Between a robot's roll reducer and the customer's tool sits this adapter. Angles count from the tool's dowel, clockwise as seen from the tool. On the tool side it must offer ISO 9409-1-125-6-M10 with an 80 mm pilot, at 34 mm from the reducer's output face. That face has a 56 mm bore 6 mm deep, an 8 mm pin hole at 52 mm radius and 22°, and M12 threads 19.5 mm deep: two at 42 mm radius (90° and 270°) and four at 47 mm (55°, 125°, 235° and 305°). The tool weighs 150 kg, with its centre 300 mm out and 200 mm off the axis. Roll torque peaks at 1,020 N m, and the brake can reach 1,620. The 160 mm rim also runs into a rubber stop if the tilt overshoots. Mechanics need to see the zero position. Shop air, some coolant, 800 a year.

Torque should pass by friction, not through a pin. Six M12 of class 12.9 at a mean radius of 45 hold 6 × 60 kN × 0.12 × 0.045 m = 1,940 N m, more than the brake can bring. For that the joint is steel on steel, and the part is 42CrMo4, turned from both sides.

A ground spigot, 55.98 by 5, centres it in the reducer. An 8 mm hole, 11 deep, takes a pin that only sets the angle.

The screw heads sink into 24 mm counterbores 22 deep. They end 10 below the tool face and leave 12 of steel under each head. The tool side has the 80 pilot, 8 deep, six M10 threads 18 deep on the 125 circle, and a 10 mm dowel hole. Inside the pilot a 76 recess goes down to 20 and takes out weight.

A line 1 wide on the rim marks zero. Blackening gives some protection without upsetting the fits.

The model, in build123d:

```python
"""Tool flange. z runs from the tool face to the reducer, on which it bears steel on steel."""

from math import cos, radians, sin
from build123d import *

def ring_of(radius, angles, centre=(0, 0)):
    return [(centre[0] + radius * cos(radians(a)), centre[1] + radius * sin(radians(a))) for a in angles]


LEAD_IN = 0.5
GROUND_SLIP = 0.02
PITCH = {3: 0.5, 4: 0.7, 5: 0.8, 6: 1, 8: 1.25, 10: 1.5, 12: 1.75, 16: 1.5, 36: 1.5}  # M16 and M36 are fine threads
CLEARANCE_HOLE = {3: 3.4, 4: 4.5, 5: 5.5, 6: 6.6, 8: 9, 10: 11, 12: 13.5}
RUN_OUT = 2.5  # pitches drilled beyond a blind thread
THREAD = {"cover": 11, "post": 19, "cup": 10, "lid": 21, "forearm": 20, "zero": 8, "reducer": 17, "tie": 15, "hub": 16, "top plate": 10,
          "brake": 9, "resolver": 8, "shield": 11, "cap": 7, "lift": 13, "shaft end": 11, "tool": 18}
DOWEL_HOLE = {"forearm": 14, "hub": 12, "wheel": 14, "tool": 10, "flange": 11, "stop": 8}
OUTPUT_X = -166
FLANGE_X = -200
FLANGE_D = 160
TOOL_PILOT_D, TOOL_PILOT_DEPTH, RECESS_D, RECESS_DEPTH = 80, 8, 76, 20
TOOL_SCREWS, TOOL_DOWEL = ring_of(62.5, range(30, 360, 60)), (62.5, 0)
FLANGE_SCREWS = ring_of(42, (90, 270)) + ring_of(47, (55, 125, 235, 305))
FLANGE_SINK_D, FLANGE_SINK_DEPTH, FLANGE_SPIGOT = 24, 22, (56, 5)
RIM_MARKS, RIM_MARK_D, RIM_MARK_DEPTH = [(172, 14), (180, 13), (222, 19)], 2.5, 2  # angle, distance from the face
FLANGE_DOWEL_R, FLANGE_DOWEL_ANGLE = 52, 22  # the spigot centres the flange on the reducer, and a diamond pin clocks it
FLANGE_DOWELS = ring_of(FLANGE_DOWEL_R, (FLANGE_DOWEL_ANGLE,))
FLANGE_T = OUTPUT_X - FLANGE_X


def figure(points, plane=Plane.XY, radii=None):
    """A polygon on a plane; radii rounds the corners that it names by their index."""
    with BuildSketch(plane) as sketch:
        with BuildLine():
            Polyline(*points, close=True)
        make_face()
        for index, radius in (radii or {}).items():
            fillet(sketch.vertices().sort_by_distance((*points[index], 0))[0], radius)
    return sketch.sketch


def lathe(*points, radii=None, mode=Mode.ADD):
    """Revolves an outline of (radius, z) about z."""
    revolve(figure(points, Plane.XZ, radii), Axis.Z, mode=mode)


def bore(spots, d, start, end, plane=Plane.XY, lead_in=0):
    """Round holes from start to end along the plane's normal, with a chamfer at the mouth."""
    way = 1 if end > start else -1
    mouth = [(d / 2 + lead_in, start), (d / 2, start + way * lead_in)] if lead_in else [(d / 2, start)]
    with BuildPart() as hole:
        lathe((0, start), *mouth, (d / 2, end), (0, end))
    add([plane.location * Pos(*spot) * hole.part for spot in spots], mode=Mode.SUBTRACT)


def tap_drill(size):
    return round(size - PITCH[size] + 0.001, 1)


def tapped(spots, size, start, depth, plane=Plane.XY):
    """Blind threads from start; depth carries the direction."""
    run_out = RUN_OUT * PITCH[size] * (1 if depth > 0 else -1)
    bore(spots, size, start, start + depth, plane)
    bore(spots, tap_drill(size), start, start + depth + run_out, plane)


def stepped(*steps):
    """A shaft's outline from (diameter, from, to) in rising z, with a lead-in at each outer corner."""
    points = [(0, steps[0][1])]
    for k, (d, low, high) in enumerate(steps):
        r = d / 2
        points += [(r - LEAD_IN, low), (r, low + LEAD_IN)] if k == 0 or steps[k - 1][0] < d - 2 * LEAD_IN else [(r, low)]
        points += [(r, high - LEAD_IN), (r - LEAD_IN, high)] if k == len(steps) - 1 or steps[k + 1][0] < d - 2 * LEAD_IN else [(r, high)]
    return [*points, (0, steps[-1][2])]


ZERO_LINE = (1, 0.5, 16)  # width, depth, distance from the face

with BuildPart() as flange:
    r = FLANGE_D / 2
    lathe((0, 0), (r - 1, 0), (r, 1), (r, FLANGE_T - LEAD_IN), (r - LEAD_IN, FLANGE_T), (0, FLANGE_T))
    lathe(*stepped((FLANGE_SPIGOT[0] - GROUND_SLIP, FLANGE_T - 2, FLANGE_T + FLANGE_SPIGOT[1])))
    bore([(0, 0)], TOOL_PILOT_D, 0, TOOL_PILOT_DEPTH, lead_in=LEAD_IN)
    bore([(0, 0)], RECESS_D, TOOL_PILOT_DEPTH, RECESS_DEPTH, lead_in=LEAD_IN)
    bore(FLANGE_SCREWS, FLANGE_SINK_D, 0, FLANGE_SINK_DEPTH)
    bore(FLANGE_SCREWS, CLEARANCE_HOLE[12], 0, FLANGE_T)
    bore(FLANGE_DOWELS, 8, FLANGE_T, FLANGE_T - DOWEL_HOLE["flange"], lead_in=LEAD_IN)
    tapped(TOOL_SCREWS, 10, 0, THREAD["tool"])
    bore([TOOL_DOWEL], 10, 0, DOWEL_HOLE["tool"], lead_in=LEAD_IN)
    for angle, z in RIM_MARKS:
        bore([(0, z)], RIM_MARK_D, r + 1, r - RIM_MARK_DEPTH, Plane.YZ.rotated((0, 0, angle)))
    with BuildSketch(Plane.YZ.offset(ZERO_LINE[1] - r)):
        with Locations((0, FLANGE_T)):
            SlotOverall(2 * (FLANGE_T - ZERO_LINE[2]), ZERO_LINE[0], rotation=90)
    extrude(amount=-2, mode=Mode.SUBTRACT)

result = flange.part
```
